A melting furnace's round chamber gets too hot to touch, up to an estimated 245 °C. It needs a screen that stops a flat hand and lets cooling air through. The datum is the centre of the chamber's underside.

- Chamber: 177.4 mm across, 187 mm high, with a cap 179.8 mm across up to 190 mm.
- Fixing points: M5 threads at the front and 119.2° to either side, each at 24.3 and 162.3 mm height.
- On each goes a ceramic spacer, 15 mm across and 9 mm long, whose outer end lies 98.7 mm from the axis. The spacers are put in after the screen is in place.
- Hinge post: 44 mm wide, up the rear, reaching 113.5 mm from the axis. It is there first; the screen comes down from above.
- Free height: from -9 mm, where a plate lies, to 200 mm, under the lid's knob.
- Make 3,000 a year.

Air and hands ask for opposite things, so the screen is a perforated cylinder. It is punched flat from 1 mm steel with one main hole size, then rolled and painted with silicone paint.

At 200 mm across, it leaves 10.3 mm of air round the chamber. It is 198 mm high and overlaps the chamber's wall by more than 5 mm at each end.

The cylinder has 192 air holes of 17.5 mm in eight rows, which open about 41% of the sheet. That size lets a 15 mm spacer in through the hole next to its screw. The price is that a fingertip pushed through a hole can reach the chamber; a flat hand can't. At a 23 mm pitch, 5.5 mm webs remain, well over the sheet's thickness.

The six 5.5 mm screw holes each lie midway between four air holes, with nearly 5 mm of metal round them.

The cylinder spans 331°. The gap of about 50 mm at the rear passes the hinge post with nearly 3 mm a side, but alone would leave the chamber unguarded there. The post is welded to the chamber, so it gets hot too, and it stands 13.5 mm outside the cylinder, where a flat hand could touch it. So a U-shaped shield, folded from the same sheet, closes the gap and leaves 10 mm of air round the post. It reaches 124.5 mm from the axis, and short TIG welds hold its edges to the cylinder before painting. It is open above and below and has 16 more air holes, through which a fingertip can reach the post.

The post's top 32 mm and the hinge stand above the screen, mostly over the free height, and stay bare. The furnace needs a hot-surface warning sign at the rear before it is sold: one 25 mm high is asked of the designer of the base's rear panel.

The model, in CadQuery:

```python
"""Guard. The origin lies on the chamber's axis, 93.3 mm above its underside; the front faces -Y."""

from math import degrees
import cadquery as cq

GUARD_D = 200
GUARD_H = 198
GUARD_T = 1
GUARD_SPAN = 331
GUARD_HOLE, GUARD_PITCH, GUARD_COLUMNS, GUARD_ROWS, GUARD_SCREW_HOLE = 17.5, 23, 24, 8, 5.5
GUARD_STEP = degrees(GUARD_PITCH / (GUARD_D / 2 - GUARD_T / 2))
GUARD_SCREWS = [(k * GUARD_STEP, row * GUARD_PITCH) for k in (0, 9, -9) for row in (-3, 3)]  # angle, height from the middle
SHIELD_W, SHIELD_FRONT, SHIELD_BACK, SHIELD_R = 66, 94, 124.5, 2  # round the hinge post; its front edges end in the cylinder's wall


def holes(d, angle, heights, depth):
    """Cutters for a column of radial holes; the angle counts from the front."""
    return (
        cq.Workplane("XZ", origin=(0, -GUARD_D / 2, 0))
        .pushPoints([(0, z) for z in heights])
        .circle(d / 2)
        .extrude(-depth)
        .rotate((0, 0, 0), (0, 0, 1), angle)
    )


def shield_block(inset=0):
    """The shield's outer form or, inset by the sheet's thickness, the room within it."""
    return (
        cq.Workplane("XY", origin=(0, SHIELD_FRONT, 0))
        .box(SHIELD_W - 2 * inset, SHIELD_BACK - SHIELD_FRONT - inset, GUARD_H, centered=(True, False, True))
        .edges("|Z and >Y")
        .fillet(SHIELD_R - inset)
    )


guard = (
    cq.Workplane("YZ")
    .moveTo(GUARD_T / 2 - GUARD_D / 2, 0)
    .rect(GUARD_T, GUARD_H)
    .revolve(GUARD_SPAN, (0, 0, 0), (0, 1, 0))
    .rotate((0, 0, 0), (0, 0, 1), -GUARD_SPAN / 2)
)

rows = [(j - (GUARD_ROWS - 1) / 2) * GUARD_PITCH for j in range(GUARD_ROWS)]
for i in range(GUARD_COLUMNS):
    angle = (i - (GUARD_COLUMNS - 1) / 2) * GUARD_STEP
    guard = guard.cut(holes(GUARD_HOLE, angle, rows, 3 * GUARD_T))
for angle, z in GUARD_SCREWS:
    guard = guard.cut(holes(GUARD_SCREW_HOLE, angle, [z], 3 * GUARD_T))

shield = shield_block().cut(shield_block(GUARD_T))
for x in (-GUARD_PITCH / 2, GUARD_PITCH / 2):
    shield = shield.cut(holes(GUARD_HOLE, 180, rows, 3 * GUARD_T).translate((x, SHIELD_BACK - GUARD_D / 2, 0)))
guard = guard.union(shield)  # welded

result = guard
```
